Wanted: a hood over the servo that sticks out of a microscope's wrist, close to the surgeon's hands.

Datum: the flat front face of the wrist's plastic nose and the tilt axis that crosses it.
- Servo: 32 mm across, centred 56.3 above the axis, reaching 51 out from the face. It shifts 1.5 up or down to tension its belt. Its lead, 3 mm thick, enters at its side.
- Fixing: the nose has four 3.4 mm holes, 30 to each side, at 4 and 30 above the axis. Screws come from inside the nose, so none may show outside.
- The nose's end is 122 wide and ends 84 above the axis, with edges rounded to 7; the hood must stay within it.

The load is a knock or a pull on the drape. It is wiped with disinfectant. 300 a year.

No screw may show, so the hood is held from within. Four bosses stand inside its end wall, each tapped M3 and 5 mm deep. Hexagonal spacers 60 mm long run from them back to the nose, where the screws go in. The bosses lie below the motor, clear of it.

The hood is 90 mm wide, runs from 12 mm below the axis to 80 mm above it, and is 70 mm deep. That leaves over 20 mm beside the motor for its lead. The top rim reaches 3 mm onto the nose's rounding, which leaves a 0.6 mm gap there.

I mould it in ABS with 2.5 mm walls. The sides draw in by 3° toward the end, which frees the deep cup from the mould and still leaves 1 mm above the motor at its highest setting. Corners of 12 mm and a 9 mm rounded end let a drape slide off and a cloth reach everything. Left open, the 0.6 mm gap at the top rim would hold disinfectant right above the servo, with only the rim's inner edge, which barely touches the nose, to keep it out. So the rim gets a bead of neutral-curing silicone all round when the hood is fitted, wiped flush once the screws are tight. The nose comes off with the hood on it, so the bead stays whole when the servo is serviced.

The part in FreeCAD (millimetres):

```python
"""Motor hood. x runs along the tilt axis, out of the nose, whose front face lies at x = 90; z points up."""

import math
import FreeCAD as App
import Part
from FreeCAD import Vector

WRIST_NOSE = 90  # the rim, sealed to the nose with silicone all round
HOOD_END = 160
HOOD_SCREWS = [(y, z) for y in (-30, 30) for z in (4, 30)]
HOOD_BOSS = 150
PITCH = {2: 0.4, 3: 0.5, 4: 0.7, 5: 0.8, 6: 1, 8: 1.25, 10: 1.5, 16: 2}
DRILL_TIP = 0.3
X = Vector(1, 0, 0)


def rect(x, y0, y1, z0, z1, r):
    """A rectangular wire with round corners, square to the x axis."""
    k = r * (1 - math.sqrt(0.5))
    corners = [
        (Vector(x, y1 - r, z0), Vector(x, y1 - k, z0 + k), Vector(x, y1, z0 + r)),
        (Vector(x, y1, z1 - r), Vector(x, y1 - k, z1 - k), Vector(x, y1 - r, z1)),
        (Vector(x, y0 + r, z1), Vector(x, y0 + k, z1 - k), Vector(x, y0, z1 - r)),
        (Vector(x, y0, z0 + r), Vector(x, y0 + k, z0 + k), Vector(x, y0 + r, z0)),
    ]
    edges = []
    for i, corner in enumerate(corners):
        edges.append(Part.LineSegment(corners[i - 1][2], corner[0]).toShape())
        edges.append(Part.Arc(*corner).toShape())
    return Part.Wire(edges)


def round_off(part, end, radius):
    """Rounds the rim of the face at the far end of the x axis."""
    return part.makeFillet(radius, [e for e in part.Edges if e.CenterOfMass.x > end - 0.001])


def tapped(m, depth):
    """A blind thread with its deeper core hole, going in along x."""
    core, bottom = round(m - PITCH[m], 1), depth + 3 * PITCH[m]
    profile = Part.makePolygon([
        Vector(0, 0, 0),
        Vector(0, m / 2, 0),
        Vector(depth, m / 2, 0),
        Vector(depth, core / 2, 0),
        Vector(bottom, core / 2, 0),
        Vector(bottom + DRILL_TIP * core, 0, 0),
        Vector(0, 0, 0),
    ])
    return Part.Face(profile).revolve(Vector(0, 0, 0), X, 360)


def cup(start, end, wall, edge, draft=1.5):
    """Outer form and room of a cover; the rim of the room is drawn wall inside."""
    forms = []
    for g in (0, wall):
        inset = (end - g - start) * math.tan(math.radians(draft))
        rims = [
            rect(x, d - 45, 45 - d, d - 12, 80 - d, 12 - d)
            for x, d in ((start, g), (end - g, g + inset))
        ]
        form = Part.makeLoft(rims, True, True)
        forms.append(round_off(form, end - g, edge - g))
    return forms


def motor_hood_forms():
    outer, room = cup(WRIST_NOSE, HOOD_END, 2.5, 9, 3)
    length = HOOD_END - HOOD_BOSS
    tip = 6.5 / 2 - length * math.tan(math.radians(1))
    bosses = [
        Part.makeCone(tip, 6.5 / 2, length, Vector(HOOD_BOSS, y, z), X)
        for y, z in HOOD_SCREWS
    ]
    return outer, room.cut(bosses)


outer, room = motor_hood_forms()
hood = outer.cut(room)
thread = tapped(3, 5)
result = hood.cut([thread.translated(Vector(HOOD_BOSS, y, z)) for y, z in HOOD_SCREWS])
Part.show(result)
```
